Under the 3 mm sheet roof of a mower deck, two cross ribs, one before and one behind the crankshaft, carry the engine to rails 181 mm either side of it. Over a 3 g bump they share 2,400 N.

From the crankshaft's axis, the engine's bolt heads reach 101 mm fore and aft. A belt runs between the ribs to a generator 283 mm to the left, and its pulleys and shaft end hang up to 39 mm below the roof. A cover, screwed on from below with M6, must shut this space off from the blades, whose topmost parts turn 70 mm below the roof. The chamber's wall is 412 mm from the axis. Wet clippings fly everywhere. The yearly need is 600.

The sheet alone would not hold the engine: 2,400 N in the middle of a 362 mm span puts about 470 MPa into a strip 300 mm wide. A rib 42 mm deep, welded under it, brings plain bending down to some 26 MPa, and it still hangs lower than the pulleys and well above the blades.

I laser-cut it from 3.04 mm S235 and bend one 26 mm lip, turned away from the belt. The lip stiffens the lower edge and gives the cover a seat, with four 8.7 mm holes for pressed-in M6 nuts. The upright face stands 104 mm from the axis, 3 mm clear of the bolt heads.

At 556 mm the rib spans both rails and runs on past the generator, so one cover closes the whole belt drive. Two 30 mm tabs on top drop into slots in the roof and place it for welding.

The model, in CadQuery:

```python
"""Deck rib, as it lies behind the crankshaft; turned half round about the z axis, it is the front one.
x runs to the left from the rib's middle, which lies 88 mm to the left of the crankshaft's axis; y runs to the rear from that axis, z up from the ground."""

import cadquery as cq

STRAP = 3.04
DECK_T = 3.04
STRAP_BEND = 3
LEAD_IN = 0.5
SIDES = (1, -1)  # left, right
CLINCH = {4: (5.4, 7.9, 2), 5: (6.4, 8.7, 2), 6: (8.7, 11, 4)}  # shank, body, its height
DECK_Z = 188
DECK_UNDER = DECK_Z - DECK_T
TAB_L = 30
RIB_TABS = 460
RIB_X, RIB_L, RIB_Y, RIB_LIP, RIB_LOW = 88, 556, 104, 26, 143
BELT_SCREWS = [(RIB_X + x, k * (RIB_Y + RIB_LIP - 10)) for k in SIDES for x in (-240, -80, 80, 240)]
BEND_OUT = STRAP_BEND + STRAP

rib = (
    cq.Workplane("YZ")
    .moveTo(RIB_Y, DECK_UNDER)
    .lineTo(RIB_Y, RIB_LOW + BEND_OUT)
    .tangentArcPoint((BEND_OUT, -BEND_OUT))
    .lineTo(RIB_Y + RIB_LIP, RIB_LOW)
    .lineTo(RIB_Y + RIB_LIP, RIB_LOW + STRAP)
    .lineTo(RIB_Y + BEND_OUT, RIB_LOW + STRAP)
    .tangentArcPoint((-STRAP_BEND, STRAP_BEND))
    .lineTo(RIB_Y + STRAP, DECK_UNDER)
    .close()
    .extrude(RIB_L / 2, both=True)
)

tabs = (
    cq.Workplane("XY", origin=(0, RIB_Y + STRAP / 2, DECK_UNDER))
    .pushPoints([(k * RIB_TABS / 2, 0) for k in SIDES])
    .box(TAB_L, STRAP, DECK_T - LEAD_IN, centered=(True, True, False))
)

screw_holes = (
    cq.Workplane("XY", origin=(0, 0, RIB_LOW))
    .pushPoints([(x - RIB_X, y) for x, y in BELT_SCREWS if y > 0])
    .circle(CLINCH[6][0] / 2)
    .extrude(STRAP)
)

result = rib.union(tabs).cut(screw_holes)
```
